A controller board hangs under the plywood body of a small walking robot, and this piece carries one side of it. The board's upper face must lie 16 mm below the body's underside, to clear a tall module. Two 2.2 mm tapping screws, 9.5 mm long, come up through the 1.6 mm board, 10 mm apart fore and aft. The body may be recessed by up to 1 mm where the piece joins it.

Pupils push plugs in from above. This piece's share is up to 17 N downward, 44 mm behind its middle. One plug goes in from the side, which puts up to 10 N sideways and 25 N fore and aft on this piece at the board. Sideways there is 4 mm to a servo's mounting on the inner side and about the same to a swinging leg on the outer. Indoors, dry. Sixty a year.

The plug load tries to peel the piece off the body, 17 x 44 = 750 N mm, so length fore and aft matters most. A pine block 20 long and 7 wide, glued on, sees 750/(7 x 20²/6) = 1.6 N/mm² at the end of the joint. The side push gives 10 x 16/(20 x 7²/6) + 25 x 16/(7 x 20²/6) = 1.8 N/mm². Across the grain that leaves pine a modest margin, to be tested.

It is 17 mm tall: 16 for the module and 1 sunk into the body, which also locates it while the glue sets.

Pine takes tapping screws directly. The pilots are 1.5 mm, on the centre line and 10 mm apart, so each has 2.75 mm of wood to the side faces. They are blind and 9.5 mm deep; the screw enters 7.9 mm past the board, so it never bottoms.

At sixty a year it is sawn from planed strip and drilled in a jig.

CAD program (FreeCAD, mm):

```python
"""Board block. Carries one side of the board; it hangs with its pilots downward"""

import FreeCAD as App
import Part
from FreeCAD import Vector

TAPPER_PILOT = 1.5
TAPPER_L = 9.5
LUG_ACROSS = 10
BLOCK_L = 20
BLOCK_W = 7
BOARD_BLOCK_H = 17
BLOCK_HOLES = [(s * LUG_ACROSS / 2, TAPPER_PILOT) for s in (-1, 1)]

block = Part.makeBox(BLOCK_L, BLOCK_W, BOARD_BLOCK_H,
                     Vector(-BLOCK_L / 2, -BLOCK_W / 2, -BOARD_BLOCK_H))
for x, d in BLOCK_HOLES:
    block = block.cut(Part.makeCylinder(d / 2, TAPPER_L, Vector(x, 0, -TAPPER_L)))

result = block
Part.show(result)
```
